- Locks a drone's folding arm straight, and frees it, by a wet or gloved hand.
- Datum: end face of the fixed hinge, x outward along the arm.
- Fixed side: a cone of 6° half angle, 39.2 mm across at x = 0, ending at x = 12.5.
- Moving side: a male M36 × 2 thread in aluminium, from x = 17.6 to 55. Before it an O-ring, 33 × 2 mm, sits in a 33 mm groove at x = 14.6 to 17.6.
- A bolt head blocks the way from x = 46.
- Free means wholly clear of the cone. The part must stay on the arm.
- Locked, the joint sees up to 64 N m of bending, with constant vibration.
- 12,000 a year, outdoors.

Room along the arm sets the length. The sleeve starts at x = 2, clear of the end face, so that it seats on the cone and nowhere else. Freeing it takes more than 10.5 mm; I allow 12 mm, or six turns. With the bolt head at 46 that leaves 32 mm of sleeve.

Inside, a matching 6° cone leads to a 36.3 mm land that squeezes the O-ring by about 0.35 mm. Its drag resists loosening by vibration. The last 15.5 mm carry the thread.

Glass-filled nylon doesn't corrode or seize on an aluminium thread. The body is moulded over a stepped core; the thread is then cut on a lathe, which avoids an unscrewing mould. The wall over the thread is 3.1 to 3.5 mm. Eighteen ribs give grip. Strength under the full bending load is to be tested.

The model, in build123d:

```python
"""Lock sleeve. z = 0 is its mouth, at x = 2 when locked; z runs outward along the arm, as the brief's x does."""

import math
from functools import cache
from build123d import *

DRAFT = 0.6
BARREL_D = 36
NOSE_D = 39.2
NOSE_TAPER = 6
ORING_LAND = 36.3
SLEEVE_D = 43.6
SLEEVE_X = 2
SLEEVE_L = 32
SLEEVE_THREAD = 16.5
SLEEVE_RIBS = 18


def rectangle(w, h, x=0, y=0):
    return [(x - w / 2, y - h / 2), (x + w / 2, y - h / 2), (x + w / 2, y + h / 2), (x - w / 2, y + h / 2)]


def anticlockwise(points):
    area = sum(p[0] * q[1] - q[0] * p[1] for p, q in zip(points, [*points[1:], points[0]]))
    return list(points) if area > 0 else list(points)[::-1]


def inset(points, by):
    """The outline with each side moved inward."""
    corners, out = [Vector(*p) for p in anticlockwise(points)], []
    for a, b, c in zip([corners[-1], *corners], corners, [*corners[1:], corners[0]]):
        m, n = (Vector(0, 0, 1).cross(side).normalized() for side in (b - a, c - b))
        out.append(tuple(b + (m + n) * (by / (1 + m.dot(n))))[:2])
    return out


def outline(points, z=0, r=0, by=0):
    """A flat face at height z with corners rounded to r, moved inward all round."""
    corners = [Vector(x, y, z) for x, y in inset(points, by)]
    if not r:
        return Face(Wire.make_polygon(corners))
    arcs = []
    for a, b, c in zip([corners[-1], *corners], corners, [*corners[1:], corners[0]]):
        m, n = (b - a).normalized(), (c - b).normalized()
        turn = math.atan2(m.cross(n).Z, m.dot(n))
        run = (r - math.copysign(1, turn) * by) * math.tan(abs(turn) / 2)
        arcs.append(Edge.make_tangent_arc(b - m * run, m, b + n * run))
    return Face(Wire([e for arc, after in zip(arcs, [*arcs[1:], arcs[0]]) for e in (arc, Edge.make_line(arc @ 1, after @ 0))]))


def prism(points, z0, z1, r=0, draft=DRAFT, mode=Mode.ADD, plane=Plane.XY):
    """Extrudes the outline from z0 to z1. It narrows by the draft on its way, or widens if that is negative."""
    if not draft:
        return extrude(plane * outline(points, z0, r), z1 - z0, dir=plane.z_dir, mode=mode)
    by = abs(z1 - z0) * math.tan(math.radians(draft))
    return loft([plane * outline(points, z0, r), plane * outline(points, z1, r, by)], ruled=True, mode=mode)


def posts(spots, d, z0, z1, draft=DRAFT, mode=Mode.ADD, plane=Plane.XY):
    """Round bosses or cored holes, d across at z0."""
    h = abs(z1 - z0)
    end = d - 2 * h * math.tan(math.radians(draft))
    with Locations(*[Location(plane) * Pos(x, y, (z0 + z1) / 2) * Rot(0 if z1 > z0 else 180, 0, 0) for x, y in spots]):
        return Cone(d / 2, end / 2, h, mode=mode) if draft else Cylinder(d / 2, h, mode=mode)


def turned(profile, mode=Mode.ADD, plane=Plane.XY):
    """Revolves a profile of (radius, height) about the plane's z axis."""
    face = plane * Face(Wire.make_polygon([(r, 0, z) for r, z in profile]))
    return revolve(face, Axis(plane.origin, plane.z_dir), mode=mode)


CENTRE = [(0, 0)]


def nose_radius(x):
    return NOSE_D / 2 - x * math.tan(math.radians(NOSE_TAPER))


@cache
def make_lock_sleeve():
    r, mouth_r, land = BARREL_D / 2, nose_radius(SLEEVE_X), ORING_LAND / 2
    cone = (mouth_r - land) / math.tan(math.radians(NOSE_TAPER))
    with BuildPart() as sleeve:
        posts(CENTRE, SLEEVE_D, 0, SLEEVE_L, 1.2)
        for k in range(SLEEVE_RIBS):
            prism(rectangle(3, 2.6, SLEEVE_D / 2 - 0.7), 0, SLEEVE_L - 7, 0.8, plane=Plane(Rot(0, 0, 360 / SLEEVE_RIBS * k)))
        turned([(0, 0), (mouth_r, 0), (land, cone), (land - 0.04, SLEEVE_THREAD - 0.2), (r, SLEEVE_THREAD), (r, SLEEVE_L), (0, SLEEVE_L)], Mode.SUBTRACT)
    return sleeve.part


result = make_lock_sleeve()
```
